The blade spindle of a mower hangs from a deck plate only 2.5 mm thick. It needs a firm seat there that spreads its loads.

All positions are from the spindle's axis.

- The deck plate has a round opening of 168 mm. The seat lies on top of the plate.
- The spindle housing has a flange of 170 mm diameter that rests on the seat, and a barrel of 88 mm that passes down through it.
- Four M8 screws on a 150 mm circle, at 45° to the deck's length, reach 10 mm below the flange. There is no access for nuts.
- Two stiffening ribs run past, with their inner faces 180 mm apart.
- Worst load: one knife lost, giving 6 kN of turning side pull 89 mm below the flange.
- 300 a year.

With no room for nuts, the seat itself has to be the thread, and that sets its thickness. I choose 8 mm S235 plate, which gives an M8 screw one diameter of engagement. The lost knife makes 6 kN × 89 mm = 534 N m. The pull turns, so at its worst it lies in line with two opposite screws, and one of them takes 534 N m / 0.15 m = 3.6 kN.

The plate is 180 mm square, so its edges touch both ribs and can be welded to them. It overlaps the opening by 6 mm at the middle of each side and by about 23 mm at the corners, which have a 50 mm radius. The screws come through inside the opening, so their ends clear the deck plate.

The centre hole is 88.4 mm, 0.2 mm clear of the barrel all round. The outline and holes are laser cut, then the four threads are tapped in a jig. The pad is welded in and powder coated, with the threads plugged and the centre hole and the flange's seat masked: powder would jam the screws, narrow the gap round the barrel, and creep under the flange until the screws lose their tension.

CAD program (OpenSCAD, mm):

```openscad
// Spindle pad.

$fn = 192;

PAD_T = 8;
PAD_R = 90;
CORNER_R = 50;
BARREL_D = 88;
BLADE_MOTOR_PCD = 150;

module ring_of(count, diameter, start = 45) {
    for (k = [0 : count - 1])
        rotate(start + 360 * k / count)
            translate([diameter / 2, 0])
                children();
}

module pad() {
    translate([0, 0, -PAD_T])
        linear_extrude(PAD_T)
            difference() {
                offset(r = CORNER_R)
                    square(2 * (PAD_R - CORNER_R), center = true);
                circle(BARREL_D / 2 + 0.2);
                ring_of(4, BLADE_MOTOR_PCD)
                    circle(4);  // M8
            }
}

pad();
```
